A gearmotor in a sealed box drives a pinion that runs in its own bush in the chassis. The two housings are separate mouldings, so the axes may be out of line by up to 0.4 mm. Design the piece between them; it must put no side load on the motor shaft.

Datum: the tip of the motor shaft, outward positive.
- Shaft: 8 mm, with two flats 4.5 mm apart from −7.7 mm to the tip.
- Seal housing: ends at −8.8 mm.
- Pinion: a cross slot, open at both sides, from +3.3 to +9.3 mm. It narrows from 4.68 to 4.54 mm.
- Bush: its bore surrounds the joint from −2 mm outward and is 13.8 mm at its narrowest.

Torque is 0.8 N m rated and 1.6 N m in a jam, at 100 rpm, in pool water. 200,000 a year. It must drop in by hand with no adjustment.

Offset axes with no side load call for an Oldham coupling: one sliding joint on the shaft, and another at right angles on the pinion.

The pocket grips the shaft's flats but is 9.3 mm long for an 8 mm shaft, so as to slide 0.6 mm each way. Across it stands a tongue 6 mm high, tapering from 4.6 to 4.47 mm, which slides in the pinion's slot. The body is 13 mm across and clears the bush by nearly 0.5 mm all round, enough for the 0.4 mm offset.

The pocket's corners are rounded to only 0.5 mm, which frees the whole 0.6 mm. Rounded to 2 mm, near its floor they would foul the edges of the shaft's flats by nearly 0.1 mm with the shaft in the middle, and by nearly 0.25 mm at the full offset: the piece would jam and load the shaft sideways.

In a jam the tongue is twisted by 1.6 N m. On 4.5 × 12.6 mm that is about 24 MPa of shear, which is why I take glass-filled PBT; it also keeps its size in water.

Everything lies along one axis, so a plain two-part injection mould makes it. There is no fastener. The shaft's shoulder and the slot's floor trap the piece with about 0.5 mm of end play.

The part in CadQuery (millimetres):

```python
"""Coupling. Its inner end lies on z = 0, 7.5 mm behind the tip of the motor shaft, and z points outward.

The places from 137.5 to 154 are measured from the middle of the product: this inner end is at 137.5 and the shaft's tip at 145.
"""

import math
import cadquery as cq

FINE_DRAFT = math.tan(math.radians(0.6))  # bosses, ribs, bores and teeth
SHAFT_D = 8
TANG, TANG_X, TANG_END = 4.5, 137.5, 145  # the two flats of a gearmotor's shaft
COUPLING_D, COUPLING_FACE, COUPLING_END, COUPLING_FLOAT = 13, 148, 154, 0.6


def oblong(width, length, radius, inset, z):
    """The rounded rectangle, moved inward by inset, at height z."""
    return (
        cq.Sketch()
        .rect(width - 2 * inset, length - 2 * inset)
        .vertices()
        .fillet(radius - inset)
        .moved(cq.Location(cq.Vector(0, 0, z)))
    )


def tang_pocket():
    """The shaft's flats slide in it along y; its corners are small, to clear their edges."""
    depth = TANG_END + 0.2 - TANG_X
    levels = [(0, -0.45), (0.6, -0.12), (depth, -0.04)]
    sections = [oblong(TANG, SHAFT_D + 2 * COUPLING_FLOAT, 0.5, inset, z) for z, inset in levels]
    return cq.Workplane("XY").placeSketch(*sections).loft(ruled=True)


face, end = COUPLING_FACE - TANG_X, COUPLING_END - TANG_X
height = end - face
narrowing = 2 * FINE_DRAFT * height

body = cq.Workplane(obj=cq.Solid.makeCone(COUPLING_D / 2, COUPLING_D / 2 - FINE_DRAFT * end, end))
tongue = (
    cq.Workplane("XY", origin=(0, 0, face))
    .rect(2 * COUPLING_D, TANG + 0.1)
    .workplane(offset=height)
    .rect(2 * COUPLING_D - narrowing, TANG + 0.1 - narrowing)
    .loft(ruled=True)
)
beside_tongue = (
    cq.Workplane("XY", origin=(0, 0, face))
    .rect(2 * COUPLING_D, 2 * COUPLING_D)
    .extrude(height)
    .cut(tongue)
)

result = body.cut(beside_tongue).cut(tang_pocket())
```
